Grippers are bolted to this plate at the end of a robot arm. Its front, z 0, must follow ISO 9409-1-50-4-M6: Ø63 h8 outside, Ø31.5 H7 recess, four M6 on a 50 mm circle from 45°, and a 6 mm pin hole on that circle at 0°.

Behind it, at z −12, lies the ring of a force sensor with a bore of Ø49.4; the sensor's hub and spokes stand in that bore from z −13.5 backward, and the plate must not touch them. Eight M3 screws come through the ring from behind at radius 27.4, 15° to each side of 45°, 135°, 225° and 315°, and reach 6.2 mm into the plate. A 3 mm dowel stands 3 mm proud at radius 28, 90°.

A fixed housing surrounds the plate from z −6.5 backward, with a bore of Ø64. It must be sealed against splashes without touching metal to metal, or the sensor misreads. Load: 5 kg, 28 N m at the wrist's peak. Make 3,000 a year.

The standard fixes the front and the sensor fixes the back, so the work lies in the 12 mm between them. The plate is turned from 6061-T6 bar, which gives the h8 outside and the H7 recess, then drilled, reamed and tapped.

M6 holes from the front are 9.6 mm deep and stop 2.4 mm short of the back, so no dirt gets through to the sensor. M3 holes from behind are 8.5 mm deep; 2.7 mm of metal stays between them and the M6 holes.

A step of 0.8 mm centres the plate in the sensor's ring, and a dowel hole sets its angle. The centre is 6.6 mm thick behind a recess 6.2 mm deep.

The plate clears the housing by 0.5 mm all round. A groove, 2.6 mm wide, holds an O-ring that closes this gap softly, so that forces go through the sensor and hardly past it.

The part in build123d (millimetres):

```python
"""Tool flange. Here z counts from the arm's fifth axis: the front, the brief's z 0, lies at z 99.6 and looks toward +z."""

from math import cos, radians, sin
from build123d import *

TOOL_FACE = 99.6  # axis 5 to the tool face
TOOL_R, TOOL_BOLT_R, TOOL_RECESS_R, TOOL_RECESS, TOOL_PIN, TOOL_THREAD = 31.5, 25, 15.75, 6.2, 6, 8
TOOL_NOSE = 93.1
TOOL_GAP = 0.5
TOOL_WEB = 73.6
TOOL_WEB_T = 4
TOOL_SINK = 1
TOOL_PIN_SINK = 0.3
SENSOR_Z = TOOL_WEB + TOOL_WEB_T
SENSOR_T = 10
SENSOR_RING = 24.7
RING_SCREW_R = 27.4
RING_THREAD = 8.5
HUB_SCREWS = (45, 135, 225, 315)
RING_SCREWS = [angle + side for angle in HUB_SCREWS for side in (-15, 15)]
SENSOR_PIN = 3
SENSOR_PIN_DEPTH = 3.8
SENSOR_PIN_PLAY = 0.03
RING_PIN = (28, 90)
TOOL_BACK = SENSOR_Z + SENSOR_T
TOOL_SEAL_Z = TOOL_NOSE - 2.5
ON_BASE = (Align.CENTER, Align.CENTER, Align.MIN)


def section(rows):
    """A half section about z through rows (r, z); a third size chamfers that corner, or rounds it if negative."""
    with BuildSketch(Plane.XZ) as sketch:
        Polygon(*[row[:2] for row in rows], align=None)
        for r, z, size in (row for row in rows if len(row) == 3):
            corner = sketch.vertices().sort_by_distance((r, z))[0]
            chamfer(corner, size) if size > 0 else fillet(corner, -size)
    return sketch.sketch


def polar(r, angle, z=0):
    return r * cos(radians(angle)), r * sin(radians(angle)), z


def tool_flange_rows():
    r, groove, floor = TOOL_R - 0.01, TOOL_R + TOOL_GAP - 1.6, TOOL_FACE - TOOL_RECESS
    return [(0, TOOL_BACK - 0.8), (SENSOR_RING - 0.02, TOOL_BACK - 0.8, 0.3), (SENSOR_RING - 0.02, TOOL_BACK), (r, TOOL_BACK, 0.3), (r, TOOL_SEAL_Z - 1.3), (groove, TOOL_SEAL_Z - 1.3),
            (groove, TOOL_SEAL_Z + 1.3), (r, TOOL_SEAL_Z + 1.3), (r, TOOL_FACE, 1), (TOOL_RECESS_R, TOOL_FACE, 0.5), (TOOL_RECESS_R, floor), (0, floor)]


with BuildPart() as flange:
    revolve(section(tool_flange_rows()), Axis.Z)
    with Locations((0, 0, TOOL_FACE)):
        with PolarLocations(TOOL_BOLT_R, 4, 45):
            CounterSinkHole(3, 3 + TOOL_SINK, TOOL_THREAD + 1.6, 90)
        with Locations((TOOL_BOLT_R, 0)):
            CounterSinkHole(TOOL_PIN / 2, TOOL_PIN / 2 + TOOL_PIN_SINK, TOOL_RECESS + 1, 90)
    with Locations(*[polar(RING_SCREW_R, a, TOOL_BACK) for a in RING_SCREWS]):
        Cylinder(1.5, RING_THREAD, align=ON_BASE, mode=Mode.SUBTRACT)
    with Locations(polar(*RING_PIN, TOOL_BACK)):
        Cylinder((SENSOR_PIN + SENSOR_PIN_PLAY) / 2, SENSOR_PIN_DEPTH, align=ON_BASE, mode=Mode.SUBTRACT)

result = flange.part
```
